A servo has to hang beside a tail boom, a 40 mm tube with a 1 mm wall that may not be drilled. Seen from behind, with the boom's axis as datum, the servo's middle lies 39 mm to the right, and the upper faces of its lugs are 18.1 mm below. Each end of the servo has two 4.5 mm holes, 30.5 and 47.5 mm to the right, centred 5 mm beyond the end of its case; the case stands up past the lugs. One of these parts serves each end, 75 mm apart. At stall the servo pushes along the boom with 273 N, 25 mm below the upper faces of its lugs. Rain and spray reach it. Yearly need: 600.

Since the boom can't be drilled, the part grips it: a slit ring with a ledge for the servo, milled in one piece from 6061 plate.

The ring is 4 mm thick round a 40 mm bore. Below it two lugs are parted by a 3.4 mm slit, and an M4 screw through one into a thread in the other draws them together. It grips all round, which a 1 mm wall stands better than a point load.

The servo's case starts 5 mm from the hole line, so I make the part 9 mm wide, 0.5 mm clear of the case. The ledge reaches 54 mm to the right and is 8 mm thick, with two M4 threads through it. Half the push, 137 N, acts about 23 mm from the ring and bends the ledge with 3,150 / 108 = 29 MPa. Because the push acts 25 mm lower, it also loads one ledge upward and the other downward with 273 × 25 / 75 = 91 N, which adds 22 MPa.

CAD program (build123d, mm):

```python
"""Servo collar."""

import math
from build123d import *

CUT = Mode.SUBTRACT
CLEAR = {3: 3.4, 4: 4.5, 5: 5.5, 6: 6.6}
HORN_TOP = 7
SERVO_HOLES, SERVO_LUG = [(x, y) for x in (-20, 55) for y in (-8.5, 8.5)], (-13, -10)
BOOM_D = 40
TAIL_Y = 75
RING_AT = 36
COLLAR_W = 9
COLLAR_LUG = 9
COLLAR_SCREW = 33
CRANK_Z = -30


def facing(point, way):
    """A place whose z axis points this way."""
    return Plane(point, z_dir=way).location


def holes(places, d, depth):
    """Holes that go down from each place."""
    add([Solid.make_cylinder(d / 2, depth, Plane(at).offset(-depth)) for at in places], mode=CUT)


def polygon(corners):
    """A face from corners (u, v) or (u, v, radius)."""
    face = Face(Wire.make_polygon([c[:2] for c in corners]))
    face = face if face.normal_at().Z > 0 else Face(Wire.make_polygon([c[:2] for c in corners[::-1]]))
    for u, v, radius in (c for c in corners if len(c) > 2):
        face = face.fillet_2d(radius, [face.vertices().sort_by_distance((u, v, 0))[0]])
    return face


def outline(corners, mode=Mode.ADD):
    add(polygon(corners), mode=mode)


def pierce(points, d):
    """Round holes in a sketch."""
    add([Face(Wire.make_circle(d / 2, Plane((u, v, 0)))) for u, v in points], mode=CUT)


def collar(pad=None, through=False):
    """A slit ring for the boom, its lug toward -y."""
    with BuildPart() as ring:
        with BuildSketch() as section:
            Circle(BOOM_D / 2 + 4)
            outline([(-COLLAR_LUG, 0), (-COLLAR_LUG, -COLLAR_SCREW - 6, 2), (COLLAR_LUG, -COLLAR_SCREW - 6, 2), (COLLAR_LUG, 0)])
            if pad:
                outline(pad)
            fillet([v for v in section.vertices() if abs(math.hypot(v.X, v.Y) - BOOM_D / 2 - 4) < 0.01 and abs(v.Y) > 0.01], 3.2)
            pierce([(0, 0)], BOOM_D)
            outline([(-1.7, 0), (-1.7, -50), (1.7, -50), (1.7, 0)], CUT)
        extrude(amount=COLLAR_W / 2, both=True)
        holes([facing((-COLLAR_LUG, -COLLAR_SCREW, 0), (-1, 0, 0))], CLEAR[4], COLLAR_LUG)
        holes([facing((COLLAR_LUG, -COLLAR_SCREW, 0), (1, 0, 0))], CLEAR[4] if through else 4, COLLAR_LUG)
    return ring.part


TAIL_SERVO_Z = CRANK_Z - 8.1 + HORN_TOP  # the face of its case, from the boom's axis

ledge, middle = TAIL_SERVO_Z - SERVO_LUG[0], TAIL_Y - RING_AT
with BuildPart() as ring:
    add(collar([(0, ledge), (middle + 15, ledge), (middle + 15, ledge + 8, 2), (0, ledge + 8)]))
    holes([facing((middle + y, ledge, 0), (0, -1, 0)) for _, y in SERVO_HOLES[:2]], 4, 8)

result = ring.part
```
